The hood is the white top cover of a robotic lawn mower, and the owner carries the mower by it. Datum: on the lawn under the axle, y to the tail, z up, in mm.

- It lies in a recess of the body whose walls run 0.7 to 1.8 mm outside the plan corners (0, -132), (±66, -123), (±124, -76), (±131.5, 10), (±129, 150), (±115, 256), (±62, 295), (0, 302), all rounded.
- The recess floor is at z 127.5 at the nose, 172 from y -25 to 44 and 154.5 behind y 66.
- The body has 4.5 mm holes at (±62, -92), (±112, 100) and (±106, 204), in wells 9.6 mm wide with floors 3 mm thick at z 134, 150 and 150, for 3.9 x 13 tapping screws, and slots 3.2 x 13 at (±124, 22).
- A control panel lies in an opening up to 200 wide, from y -66 to 280. The panel ends at about y 236 on top and 250 at its foot; behind it the opening stays free for the hand.
- A separate underside closes the handle, with seats at z 162 at (0, 288.5) and (±86.5, 263.8).
- Carrying jerk: 160 N at y 291.
- Sun, rain, parcel drops; 30,000 a year.

The hood must look even, stand years of sun and carry the mower. I mould it in white ASA, which needs no paint, and make cover and handle loop one piece, so no joint lies between the loop and the body's screws.

The wall is 3 mm and the sides have 1° of draft. The top is domed, at about z 184 beside the controls, and sweeps up to about z 192 over the wheels. Six 8 mm bosses reach down into the body's wells and take screws from below, so none shows. Pivoting about the middle pair, the jerk puts 160 × 191 / 104 = 294 N on the rear pair, about 150 N a screw, over some 10 mm of thread.

The roots of these six are rounded by only 0.5 mm, because a thicker root would sink the visible face. That alone is not enough: where they meet the top, the bosses' own walls are 2.8 to 3.0 mm thick, and a 3 mm top hides no more than about 1.8 mm, so six sink marks would show. A groove 3 mm wide round each root therefore thins the top to about 2.2 mm, and the six pilot holes end 2.2 mm under the top surface. Leaving the rounding aside, the largest ball that fits into such a root is 2.2 + 3.0² / (4 × 2.2) = 3.2 mm across. Without the groove it would be 3 + 3.0² / (4 × 3) = 3.8 mm; a 1.8 mm wall, which the top hides, gives 3 + 1.8² / (4 × 3) = 3.3 mm.

The groove costs strength: the pull of 150 N bends 2.2 mm (3 / 2.2)² = 1.9 times as hard as 3 mm. For a top held all round, at three times the boss's radius, that is 0.7 × 150 / 2.2² = 22 MPa, about half of what ASA bears. But the opening's free edge lies only 11 mm from the middle of each rear boss, so the first mouldings must be tested with the jerk of 160 N at the handle.

Three 5.4 mm bosses end at z 162 for the handle's underside. At 6 mm their walls would be about 2.1 mm where they meet the top, and would mark it faintly. The handle's inner wall is too near the outer two for a groove, so the bosses are thinner instead, with walls of no more than 1.8 mm. A tab 1.7 mm thick at its root and 1.3 mm at its end drops through each slot in the body; a root of 2.0 mm would show too.

CAD program (build123d, mm):

```python
"""Hood."""

import math
from functools import cache
from build123d import *

WALL = 3  # thickness of the hood
SKIN = 2.5  # bosses and tabs end half of this under the top surface, within the wall
DRAFT, LEAST_DRAFT = math.tan(math.radians(1)), math.tan(math.radians(0.6))
SHUT_OFF = math.tan(math.radians(4))  # lean of the edges at which the halves of a mould meet
FILLET = WALL / 2
TIGHT_FILLET, LEAST_FILLET = 0.8, 0.5  # where more would sink a face that shows, or touch a neighbour
BIG_PILOT = 3.1
BIG_BOSS = 8
ROOT_TOP, GROOVE_D = 2.2, 15  # what a groove leaves of the top round the root of each big boss, and the groove's outside diameter
SMALL_PILOT = 2.3
SMALL_BOSS = 5.4  # its wall stays within 1.8 at the top, which hides no more
LEDGE = [(-150, 127.5), (-112, 127.5), (-92, 145), (-60, 162), (-25, 172), (44, 172), (66, 154.5), (330, 154.5)]  # y, z of the floor under the hood
CROWN_FRONT = [(-142, 120, 56, 114, 66, 114), (-129, 133.5, 58, 127, 68, 127), (-114, 146, 63, 139.5, 79, 143), (-96, 158, 70, 151.5, 100, 159),
               (-76, 169, 77, 162.5, 117, 174), (-55, 176.5, 84, 170, 125, 184.5), (-28, 182, 92, 176, 128, 190), (12, 186, 98, 180.5, 130, 192.5),
               (60, 187.5, 101, 182.5, 131, 191.5)]
CROWN_REAR = [(78, 187.7, 102, 182.7, 130, 174), (130, 188, 102, 183.3, 129, 174), (180, 187, 100, 183, 125, 174), (220, 185.5, 95, 182, 119, 174),
              (255, 183, 80, 180, 108, 173.5), (280, 179.5, 50, 177.5, 84, 172.5), (306, 171.5, 25, 170.5, 60, 167.5)]
HOOD = [(0, -132, 400), (66, -123, 8), (124, -76, 70), (131.5, 10, 500), (129, 150, 800), (115, 256, 55), (62, 295, 90), (0, 302, 250)]
HOOD_HOLE = [(0, -28.5, 0), (38, -28.5, 2), (50, -66, 4), (77, -58, 12), (92, -14, 150), (100, 80, 700), (98, 180, 500), (89, 256, 30), (45, 276, 110), (0, 280, 200)]
HANDLE_FROM, HANDLE_LIP_Z = 212, 168
CREASE_BLEND = 0.02  # under the hood
HOOD_TAB = (124, 22, 12, 166)  # x, y, length and lower end of the tab that shows in each wheel arch
HOOD_SCREWS = [(62, -92, 134), (112, 100, 150), (106, 204, 150)]  # x, y, floor of the body's well
GRIP_SCREWS = [(0, 288.5), (86.5, 263.8), (-86.5, 263.8)]
GRIP_SEAT_Z = 162


def both(points):
    """Each point and its mirror image across the middle."""
    return [(s * p[0], *p[1:]) for p in points for s in (1, -1)]


def whole(half):
    """A symmetric outline from its left half."""
    return list(half) + [(-p[0], *p[1:]) for p in half[::-1] if p[0]]


def outline(corners, inset=0.0, z=0.0):
    """A closed line through corners (x, y, radius), moved inward by inset. Radii that would run into each other shrink."""
    p, n = [Vector(c[0], c[1], z) for c in corners], len(corners)
    turn = math.copysign(1, sum(a.X * b.Y - b.X * a.Y for a, b in zip(p, p[1:] + p[:1])))
    sides = [p[(i + 1) % n] - p[i] for i in range(n)]
    ways = [(sides[i - 1].normalized(), sides[i].normalized()) for i in range(n)]
    angles = [math.atan2(a.cross(b).Z, a.dot(b)) for a, b in ways]
    runs = [sum(c[2:]) * math.tan(abs(angle) / 2) for c, angle in zip(corners, angles)]
    fits = [min(1, (sides[i].length - 0.6) / (runs[i] + runs[(i + 1) % n] + 1e-9)) for i in range(n)]
    bends = []
    for i, ((a, b), angle) in enumerate(zip(ways, angles)):
        at = p[i] + Vector(-a.Y - b.Y, a.X + b.X) * (turn * inset / (1 + a.dot(b)))
        r = max(corners[i][2] * min(fits[i - 1], fits[i]) - inset * turn * math.copysign(1, angle), 0.3) if runs[i] else 0
        run = r * math.tan(abs(angle) / 2)
        bends.append((at - a * run, at + (b - a).normalized() * (r / math.cos(angle / 2) - r), at + b * run) if r else (at,))
    edges = []
    for bend, following in zip(bends, bends[1:] + bends[:1]):
        if len(bend) > 1:
            edges.append(Edge.make_three_point_arc(*bend))
        edges.append(Edge.make_line(bend[-1], following[0]))
    return Wire(edges)


def prism(corners, *levels, plane=Plane.XY):
    """A drafted solid: the outline at each level (height, inset)."""
    if len(levels) == 2 and levels[0][1] == levels[1][1]:
        solid = Solid.extrude(Face(outline(corners, levels[0][1], levels[0][0])), (0, 0, levels[1][0] - levels[0][0]))
    else:
        solid = Solid.make_loft([outline(corners, inset, z) for z, inset in levels], ruled=True)
    return solid.moved(plane.location)


def drafted(corners, z0, z1, inset=0.0, plane=Plane.XY, draft=DRAFT):
    """The outline at z0, narrowing toward z1."""
    return prism(corners, (z0, inset), (z1, inset + abs(z1 - z0) * draft), plane=plane)


def oblong(x0, x1, y0, y1, r=0):
    return [(x0, y0, r), (x1, y0, r), (x1, y1, r), (x0, y1, r)]


def peg(x, y, z0, z1, d, draft=0.0):
    """A round boss or hole, d across at z0 and growing toward z1 by its draft."""
    plane = Plane((x, y, z0), z_dir=(0, 0, z1 - z0))
    return Solid.make_cone(d / 2, d / 2 + abs(z1 - z0) * draft, abs(z1 - z0), plane) if draft else Solid.make_cylinder(d / 2, abs(z1 - z0), plane)


def pilot(x, y, mouth, floor, d):
    """A drafted hole for a screw, d across where its thread grips."""
    return peg(x, y, mouth, floor, d + 0.08, -LEAST_DRAFT)


def pair(solid):
    return [solid, solid.mirror(Plane.YZ)]


def creases(solid, way, least=30):
    """The edges at which a solid's faces bend by more than so many degrees, into an inside or round an outside corner."""
    sides, found = {}, []
    for face in solid.faces():
        for edge in face.edges():
            sides.setdefault(edge, []).append(face)
    for edge, faces in sides.items():
        if len(faces) == 2:
            first, second = (face.normal_at(edge @ 0.5) for face in faces)
            if way * math.degrees(math.atan2(first.cross(second).dot(edge % 0.5), first.dot(second))) > least:
                found.append(edge)
    return ShapeList(found)


def among(edges, x=(-400, 400), y=(-400, 400), z=(-400, 400)):
    """Those edges whose middles lie in this space, to the left or to the right."""
    return ShapeList(edge for edge in edges if all(low < at < high for at, (low, high) in zip((abs(edge.center().X), edge.center().Y, edge.center().Z), (x, y, z))))


INSIDE, OUTSIDE = -1, 1
ACROSS = Plane.YZ  # outlines in y and z, swept along x
AHEAD = Plane.XZ  # outlines in x and z, swept toward the nose


def closed(first, last, *lofts):
    """The solid inside lofts that follow each other, with a flat face at each end."""
    return Solid(Shell([Face(first), Face(last), *(face for part in lofts for face in part.faces())]))


def even(rows, count=18):
    """Rows at even steps on smooth curves through the given ones: a loft through uneven sections bulges."""
    rates = [[(v - u) / (b[0] - a[0]) for u, v in zip(a, b)] for a, b in zip(rows, rows[1:])]
    slopes = [rates[0], *([2 * p * q / (p + q) if p * q > 0 else 0 for p, q in zip(a, b)] for a, b in zip(rates, rates[1:])), rates[-1]]
    out = []
    for i in range(count):
        y = rows[0][0] + (rows[-1][0] - rows[0][0]) * i / (count - 1)
        k = min(sum(row[0] <= y for row in rows), len(rows) - 1) - 1
        h = rows[k + 1][0] - rows[k][0]
        t = (y - rows[k][0]) / h
        out.append([(1 + 2 * t) * (1 - t) ** 2 * a + t * (1 - t) ** 2 * h * p + t * t * (3 - 2 * t) * b + t * t * (t - 1) * h * q
                    for a, b, p, q in zip(rows[k], rows[k + 1], slopes[k], slopes[k + 1])])
    return out


@cache
def crown(inset, blend=0.0):
    """All that lies under the top surface that the hood shares with the control panel; its creases may be blended over a share of the arch between them."""
    front = even(CROWN_FRONT)
    rows, wires = front + even(CROWN_REAR), []
    for i, (y, top, x1, z1, x2, z2) in enumerate(rows):
        a, b = rows[max(i - 1, 0)], rows[min(i + 1, len(rows) - 1)]
        drop = inset * math.hypot(1, (b[1] - a[1]) / (b[0] - a[0]))
        far = (x2 + 16, y, z2 + 16 * (z2 - z1) / (x2 - x1) - drop * 1.05)
        side = [(x1, y, z1 - drop), far, (far[0], y, 95)]
        line = side + [(-x, y, z) for x, y, z in side[::-1]]
        poles = [line[-1], (0, y, 2 * top - z1 - drop), line[0]]
        if blend:
            middles = [(Vector(line[k]) + Vector(line[j])) / 2 for k, j in ((-1, -2), (0, 1))]
            poles, line = [line[-2], middles[0], *poles, middles[1], line[1]], line[1:-1]
            curve = Edge.make_bspline(poles, [-0.3 - blend] * 3 + [-blend, 0, 1, 1 + blend] + [1.3 + blend] * 3, 2)
        else:
            curve = Edge.make_bezier(*poles)
        wires.append(Wire([curve, *(Edge.make_line(p, q) for p, q in zip(line, line[1:]))]))
    n = len(front)
    return closed(wires[0], wires[-1], Shell.make_loft(wires[:n]), Shell.make_loft(wires[n - 1:n + 1], ruled=True), Shell.make_loft(wires[n:]))


@cache
def crown_at(x, y):
    """The top surface over a point, and its normal."""
    return max(crown(0).find_intersection_points(Axis((x, y, 0), (0, 0, 1))), key=lambda hit: hit[0].Z)


def hanging(solid, x, y, under=SKIN / 2):
    """A boss, tab or hole that ends so far under the top surface."""
    point, normal = crown_at(x, y)
    return solid.split(Plane(point - normal * under, z_dir=normal), keep=Keep.BOTTOM)


def over_ledge(drop):
    """All that lies over the body's sunken floor."""
    return prism(LEDGE + [(LEDGE[-1][0], 230), (LEDGE[0][0], 230)], (-200, -drop), (200, -drop), plane=ACROSS)


def hood_plan(inset):
    return drafted(whole(HOOD), 110, 220, inset - 50 * DRAFT)


def hood_hole(inset):
    return drafted(whole(HOOD_HOLE), 220, 150, -inset - 37 * DRAFT)


def handle_lip(inset, low=HANDLE_LIP_Z):
    """The handle's inner wall, and all that lies within it."""
    return hood_hole(inset) & drafted(oblong(-150, 150, HANDLE_FROM - inset, 330), low, 230, draft=-SHUT_OFF)


def hood_rooms():
    """What the hood's walls enclose before and behind its step, with the corners under its top rounded."""
    step = CROWN_REAR[0][0]
    room = crown(WALL, CREASE_BLEND) & hood_plan(WALL)
    front, rear = (room.split(AHEAD.offset(-step), keep=side) for side in (Keep.TOP, Keep.BOTTOM))
    front = front.fillet(TIGHT_FILLET, among(creases(front, OUTSIDE), y=(-200, step - 1), z=(120, 200)))
    rear = rear.fillet(FILLET, among(creases(rear, OUTSIDE), y=(step + 1, 330), z=(120, 200))).cut(handle_lip(WALL))
    return [front, rear.fillet(FILLET, among(creases(rear, OUTSIDE), y=(HANDLE_FROM, 330), z=(HANDLE_LIP_Z + 2, 200)))]


def cover_bosses(screws):
    return [hanging(peg(x, y, z, 200, BIG_BOSS, LEAST_DRAFT), x, y) for x, y, z in both(screws)]


def cover_grooves(screws):
    """What thins a cover's top round the roots of its bosses, so that they don't sink the face that shows."""
    grooves = [hanging(peg(x, y, z, 200, GROOVE_D, -LEAST_DRAFT), x, y, ROOT_TOP) for x, y, z in both(screws)]
    return [groove.fillet(0.3, groove.edges().sort_by(Axis.Z)[-1:]) for groove in grooves]


def with_roots(cover, screws):
    """A cover with its bosses blended into its top."""
    roots = [edge for edge in creases(cover, INSIDE) for x, y, _ in both(screws) if math.hypot(edge.center().X - x, edge.center().Y - y) < 0.6 * BIG_BOSS]
    return cover.fillet(LEAST_FILLET, roots)


def cover_pilots(screws):
    return [hanging(pilot(x, y, z, 200, BIG_PILOT), x, y, ROOT_TOP) for x, y, z in both(screws)]


@cache
def make_hood():
    """White hood, side bands and loop handle."""
    tab_x, tab_y, tab_length, tab_z = HOOD_TAB
    tabs = pair(hanging(drafted(oblong(tab_x - 0.95, tab_x + 0.95, tab_y - tab_length / 2, tab_y + tab_length / 2), 195, tab_z, draft=LEAST_DRAFT), tab_x, tab_y))
    inside = cover_bosses(HOOD_SCREWS) + tabs + [hanging(peg(x, y, GRIP_SEAT_Z, 190, SMALL_BOSS, LEAST_DRAFT), x, y) for x, y in GRIP_SCREWS]
    with BuildPart() as hood:
        add(crown(0) & hood_plan(0) & over_ledge(-0.3), clean=False)
        add(hood_rooms(), mode=Mode.SUBTRACT, clean=False)
        add(cover_grooves(HOOD_SCREWS), mode=Mode.SUBTRACT, clean=False)  # before the bosses, which fill their middles
        add(inside, clean=False)
        add(with_roots(hood.solid(), HOOD_SCREWS), mode=Mode.REPLACE, clean=False)
        add([hood_hole(0), *cover_pilots(HOOD_SCREWS), *(hanging(pilot(x, y, GRIP_SEAT_Z, 190, SMALL_PILOT), x, y, 2) for x, y in GRIP_SCREWS)], mode=Mode.SUBTRACT, clean=False)
    return hood.part


result = make_hood()
```
